The friction disc of a motor's holding brake must turn with the shaft yet float along it. Design the hub between them.

From the shaft's shoulder, the seat is 17.04 mm in diameter and 24 mm long, and ends at a circlip. It has a key 5 × 5 × 22, sunk 3 mm, centred on the seat. The steel disc is 3 mm thick and runs from 19.5 to 22.5 mm. Its toothed bore suits 24 teeth of module 1.25 at 20°; it floats by 0.2 mm, and somewhat more as the linings wear. The complete brake is slid on from the free end over the hub, through a 34 mm bore, with its disc already inside. Holding torque reaches 23 N m. The place is dry and hot, with some lining dust. Quantity: 4,000 a year.

The teeth have to resist a thin steel disc that knocks against them, so the hub is C45. It is turned from tube, its keyway broached and its spline hobbed.

Twenty-four teeth of module 1.25 measure 32.5 mm over their tips, which passes the brake's 34 mm bore with 0.75 mm a side. Only the last 9.5 mm are toothed, enough for the disc with its float and wear. The rest is a 26 mm neck. It lies below the 26.9 mm root circle, so the hob runs out freely.

The teeth are bevelled at the free end, and lead the disc on as the brake is slid over them.

The 17 mm bore is pressed on, 0.04 mm tight, which keeps the hub from rattling. The key could carry the torque alone: 23.1 N m at a radius of 8.5 mm is 2,720 N, on 17 × 2 mm of flank, or 80 MPa.

The model, in CadQuery:

```python
"""Brake hub. Pressed on; its key alone would bear the brake's torque with 80 MPa.

The shaft's shoulder is at z = 0, and the free end at z = -24.
"""

import math
import cadquery as cq

LEAD = 0.5  # lead-in chamfer
HUB_L = 24
HUB_BORE = 17
HUB_KEY = (5, 22, 3)
MODULE = 1.25
SPLINE_TEETH = 24
SPLINE_L = 9.5
HUB_NECK_D = 26


def polar(r, angle):
    return r * math.cos(math.radians(angle)), r * math.sin(math.radians(angle))


def tooth_space(teeth, length):
    """One involute tooth space of 20 degrees, on the x axis."""
    pitch, root, tip = MODULE * teeth / 2, MODULE * (teeth / 2 - 1.25), MODULE * (teeth / 2 + 1) + 0.45
    base = pitch * math.cos(math.radians(20))
    involute = lambda r: math.degrees(math.sqrt(max(r * r / base**2 - 1, 0)) - math.acos(min(base / r, 1)))
    half = lambda r: 90 / teeth + involute(r) - involute(pitch)
    foot = root + 0.45
    middle = (foot + tip) / 2
    return (
        cq.Workplane("XY")
        .moveTo(*polar(tip, -half(tip)))
        .threePointArc(polar(middle, -half(middle)), polar(foot, -half(foot)))
        .threePointArc((root, 0), polar(foot, half(foot)))
        .threePointArc(polar(middle, half(middle)), polar(tip, half(tip)))
        .close()
        .extrude(-length)
    )


SPLINE_D = MODULE * (SPLINE_TEETH + 2)
HUB_OUTSIDE = [(HUB_NECK_D / 2 - LEAD, 0), (HUB_NECK_D / 2, -LEAD), (HUB_NECK_D / 2, SPLINE_L - HUB_L), (SPLINE_D / 2, SPLINE_L - HUB_L),
               (SPLINE_D / 2, 1.2 - HUB_L), (SPLINE_D / 2 - 2, -HUB_L)]  # the ends of the teeth lead the disc on
HUB_INSIDE = [(HUB_BORE / 2 + LEAD, 0), (HUB_BORE / 2, -LEAD), (HUB_BORE / 2, LEAD - HUB_L), (HUB_BORE / 2 + LEAD, -HUB_L)]
HUB_KEYWAY_R = HUB_BORE / 2 + 2.3

hub = (
    cq.Workplane("XZ")
    .polyline(HUB_OUTSIDE + HUB_INSIDE[::-1])
    .close()
    .revolve(360, (0, 0, 0), (0, 1, 0))
)

space = tooth_space(SPLINE_TEETH, HUB_L).val()
spaces = (
    cq.Workplane("XY")
    .polarArray(0, 0, 360, SPLINE_TEETH)
    .eachpoint(lambda loc: space.moved(loc))
)
keyway = cq.Workplane("XY", origin=(0, 0, -HUB_L)).box(
    HUB_KEY[0], HUB_KEYWAY_R, HUB_L, centered=(True, False, False)
)

result = hub.cut(spaces).cut(keyway)
```
